A yielding sensor boom on a pipe crawler swings through 30° on this pin. The fork's ears have 8 mm holes and reach from 10.1 to 16 mm on each side of the centre plane. Between them the boom turns on plastic bushes with a bore of 8.06 mm.

A spring loads the joint with up to 79 N, and pulls 27 mm to the right of the centre plane, outside the ears. Crews take the boom off on site, so the pin must come out sideways with simple tools, yet never work loose in a pipe. It lives in sewer water. One is fitted per crawler, 60 a year.

Stainless 303 turns freely and needs only passivating for this water, so the pin is a plain turned part.

At 7.96 mm it slides into the ears by hand and has 0.1 mm of play in the bushes. Strength does not decide the size. The ears hold the pin 13 mm either side of the centre plane, and the spring pulls from beyond the right one, which therefore carries 79 × (27 + 13) / 26 = 122 N. Bending is then at most 122 × 13 / 49.5 = 32 MPa, and 303 yields at about 190 MPa.

An E-clip outside each ear holds it. A head on one end would save a clip but need thicker bar, and a press fit would not come out on site. The two grooves are 6 mm across and 0.8 mm wide, and begin 16.4 mm from the centre, so the clips have 0.4 mm of play beyond the ears. Outside each groove 2.2 mm remain, chamfer included, to back the clip. That makes the pin 38.8 mm long, with chamfered ends to find the holes.

The part in OpenSCAD (millimetres):

```openscad
// Boom pin.

$fn = 96;

SIDES = [1, -1];
LEAD_IN = 0.5;
// DIN 6799 on the pins
PIN_D = 8;
PIN_GROOVE_D = 6;
CLIP_PLAY = 0.4;
CLIP_SLOT = 0.8;
PIN_END = 3;
RUNNING = 0.04;  // comes off a pin that turns
FORK_EAR = 16;

module pin(fork) {
    half = fork + CLIP_PLAY;
    width = CLIP_SLOT;
    r = (PIN_D - RUNNING) / 2;
    end = half + PIN_END;

    rotate_extrude()
        difference() {
            polygon([
                [0, -end],
                [r - LEAD_IN, -end],
                [r, -end + LEAD_IN],
                [r, end - LEAD_IN],
                [r - LEAD_IN, end],
                [0, end]
            ]);
            // clip grooves
            for (side = SIDES)
                translate([PIN_GROOVE_D / 2, side * (half + width / 2) - width / 2])
                    square([PIN_D / 2, width]);
        }
}

pin(FORK_EAR);
```
